- Job: brace the foot of an upright screen frame to the deck of a mobile robot, on its left side.
- Datum: y to the rear from the wheel axle, z up from the chassis. Frame and deck sides are flush in one vertical plane.
- Frame upright: y = 240 to 270, with M3 threads at (255, 341) and (255, 271).
- Deck skirt: rear end at y = 215, top at z = 281, with M3 threads at (204, 271) and (176, 271).
- An atomizer case stands on the deck. The base's side wall ends at z = 253.
- Load: a 50 N push on the screen gives 16 N m in the plate's plane.
- People brush past it, so nothing may snag.
- 1,000 a year.

All four threads lie in one plane, so a flat plate does the job: laser cut from 3 mm steel, with no bend. The outline is a low foot along the deck and a sloping edge up to the frame, from (167, 293) to (238, 356). That puts metal straight between the two screw pairs.

If the whole 16 N m went through one pair, the frame's screws, 70 mm apart, would carry 230 N each. The deck's, 28 mm apart, would carry about 570 N each, or 114 MPa on an M3's 5 mm². Both are safe.

The screws are countersunk. The sinks are 1.7 mm deep, so 1.3 mm of plate is left under them and the heads end flush. Corners are R2, and the plate is tumbled before powder coating, so no sharp edge meets a sleeve or hand.

The part in CadQuery (millimetres):

```python
"""Left gusset."""

import cadquery as cq

HALF_L = 270
PLATE = 3
FRAME_D = 30
FRAME_Y = HALF_L - FRAME_D / 2
GUSSET = [(268, 263), (268, 356), (238, 356), (167, 293), (167, 263)]  # y, z
GUSSET_FRAME_SCREWS = [(FRAME_Y, 341), (FRAME_Y, 271)]
GUSSET_DECK_SCREWS = [(204, 271), (176, 271)]

screws = GUSSET_FRAME_SCREWS + GUSSET_DECK_SCREWS
plate = (
    cq.Workplane("YZ")
    .polyline(GUSSET)
    .close()
    .extrude(PLATE)
    .edges("|X")
    .fillet(2)
    .faces(">X")
    .workplane(origin=(0, 0, 0))
    .pushPoints(screws)
    .cskHole(3.4, 6.8, 90)
)

result = plate
```
